This part opens and shuts a half-inch water valve, and takes its turning effort from the handle above. Heights are from the pipe's axis.

- Two soft seats, 16 mm bore, have hollow faces of 12.6 mm radius about the centre. When shut, the part must press 0.4 mm into them all round.
- A PVC body is moulded round it while this part is hot, and must not stick. Once cold, the ball must have 0.1 mm of play all round.
- A 13 x 2.5 O-ring seals it in a 17.5 mm bore, 13.5 to 16.9 mm up. It is pushed on from above.
- The handle's socket is 13.2 mm round with flats 9.7 mm apart, square to the pipe when open, from 21 mm up. Its floor rests on this part at 33 mm.
- A cap's hooks need the room outside 4.3 mm radius, above 30.7 mm.
- A 4.2 x 19 tapping screw, its head seated at 35.5 mm, enters from above. It must stay dry.

Turning takes 2 N m at most. The clear way must be 13 mm or more. Yearly need: 100,000.

Polypropylene settles the bonding, because molten PVC does not bond to it. The body would still shrink tight on a cold ball, so the ball goes into the body's mould hot, and shrinks free as it cools. Ball and stem are one moulding, so no joint has to carry the torque.

The seats ask for a 26 mm sphere. A seam or gate mark would sweep across them at each turn, so the sphere is moulded with stock, turned true to the stem and tumbled. The bore is 15 mm at its mouths and 14.7 mm in the middle, for the cores' draft. R0.8 mouths pass the seats without shaving them.

The stem tapers so that one sleeve can mould it with no seam under the O-ring. It is 13.4 mm there, which squeezes the ring by 18 per cent. Two flats, 9.5 mm apart, end in ramps that let the ring slide past. At 2 N m, even a 9.5 mm round would see only 12 MPa of shear.

An 8.4 mm boss carries the handle's floor and leaves the hooks their room. The screw's pilot hole stops 2.6 mm above the bore.

CAD program (FreeCAD, mm):

```python
"""Ball."""

import FreeCAD as App
import Part
from FreeCAD import Vector
from math import radians, tan

CORE_DRAFT = 0.6
CORE_SLOPE = tan(radians(CORE_DRAFT))
MOUTH = 0.5
BALL_D, BORE, BORE_R = 26, 15, 0.8  # turned after moulding, so that it has no seam or gate mark
STEM_D, STEM_TOP, FLATS, FLATS_FROM = 13, 33, 9.5, 20.5  # at the top of the drafted stem
BOSS_D, BOSS_H, PILOT_D, PILOT_L = 8.4, 2.5, 3.1, 23
SCREW_HOLE = 4.5


def taper(d, length):
    """The room of a core pin: d across at z = 0, and wider along z."""
    return Part.makeCone(d / 2, d / 2 + length * CORE_SLOPE, length)


def ball_blank():
    """The ball and its stem, which has draft so that one seamless sleeve can mould it."""
    stem = Part.makeCone(
        STEM_D / 2 + STEM_TOP * CORE_SLOPE,
        STEM_D / 2 + BOSS_H * CORE_SLOPE,
        STEM_TOP - BOSS_H,
    )
    rim = max(stem.Edges, key=lambda e: e.CenterOfMass.z)
    stem = stem.makeChamfer(MOUTH, [rim])
    # the sphere's poles lie on the x axis, where the bore removes them
    sphere = Part.makeSphere(BALL_D / 2).rotated(Vector(0, 0, 0), Vector(0, 1, 0), -90)
    return sphere.fuse(stem)


def drive_flats(across, foot):
    """What two flats take away from the stem; each ends in a ramp, for the O-ring to pass."""
    heel = across / 2 + (STEM_TOP - foot) * CORE_SLOPE
    corners = [(across / 2, STEM_TOP), (heel, foot), (STEM_D, foot - STEM_D + heel), (STEM_D, STEM_TOP)]
    points = [Vector(x, -STEM_D, z) for x, z in corners]
    flat = Part.Face(Part.makePolygon(points + points[:1])).extrude(Vector(0, 2 * STEM_D, 0))
    return flat.fuse(flat.mirror(Vector(0, 0, 0), Vector(1, 0, 0)))


ball = ball_blank()
# bears the handle, and leaves room for the cap's hooks
ball = ball.fuse(Part.makeCylinder(BOSS_D / 2, STEM_TOP))
for side in (90, -90):
    ball = ball.cut(taper(BORE - BALL_D * CORE_SLOPE, BALL_D / 2).rotated(Vector(0, 0, 0), Vector(0, 1, 0), side))
# rounded mouths, which wipe past the seats without shaving them
mouth_x = max(e.CenterOfMass.x for e in ball.Edges)
mouths = [e for e in ball.Edges if abs(e.CenterOfMass.x) > mouth_x - 0.01]
ball = ball.makeFillet(BORE_R, mouths)
# two drive flats, and the pilot hole of the handle's screw, which is clear through the boss
ball = ball.cut(drive_flats(FLATS, FLATS_FROM))
ball = ball.cut(taper(PILOT_D, PILOT_L).translated(Vector(0, 0, STEM_TOP - PILOT_L)))
ball = ball.cut(Part.makeCylinder(SCREW_HOLE / 2, BOSS_H, Vector(0, 0, STEM_TOP - BOSS_H)))

result = ball
Part.show(result)
```
